A closing ring is screwed down on the flange of a filter holder's inlet half, and the inlet half must not turn with it or the membrane is sheared. Design the piece between them. The ring's lip has a 47 mm bore; directly beneath the lip is a groove 54 mm across and 0.7 mm high, reached through a 52.5 mm bore, and the piece must stay there when the ring comes off. The flange is 52 mm across, round a 46.5 mm boss. Closing presses with about 130 N at a mean radius of 25 mm, and the inlet half resists turning with at least 350 N mm; line pressure adds 1.2 kN. It is steamed at 121 °C, and 1,000 are needed a year.

Low friction decides the material. Dry steel on steel, at a coefficient of about 0.3, would drag with 130 × 0.3 × 25 = 975 N mm and turn the inlet half. PTFE at about 0.1 drags with 325 N mm, just under the 350 N mm available. The margin is small and has to be tested.

The washer is knife-cut from 0.5 mm sheet, 53.3 mm outside and 47.4 mm inside. It is 0.8 mm larger than the bore it passes, so it is flexed in and then stays in the groove. At 121 °C it grows to about 53.3 × (1 + 0.00012 × 100) = 53.9 mm, still inside the 54 mm groove, and its thickness has 0.2 mm to spare. The bore clears the boss by 0.45 mm all round. Under line pressure the flat ring carries only about 4 MPa.

The model, in CadQuery:

```python
"""Slip washer."""

import cadquery as cq

WASHER_D, WASHER_BORE, WASHER_T = 53.3, 47.4, 0.5  # keeps the lip from dragging the inlet round

result = (
    cq.Workplane("XY")
    .circle(WASHER_D / 2)
    .circle(WASHER_BORE / 2)
    .extrude(WASHER_T)
)
```
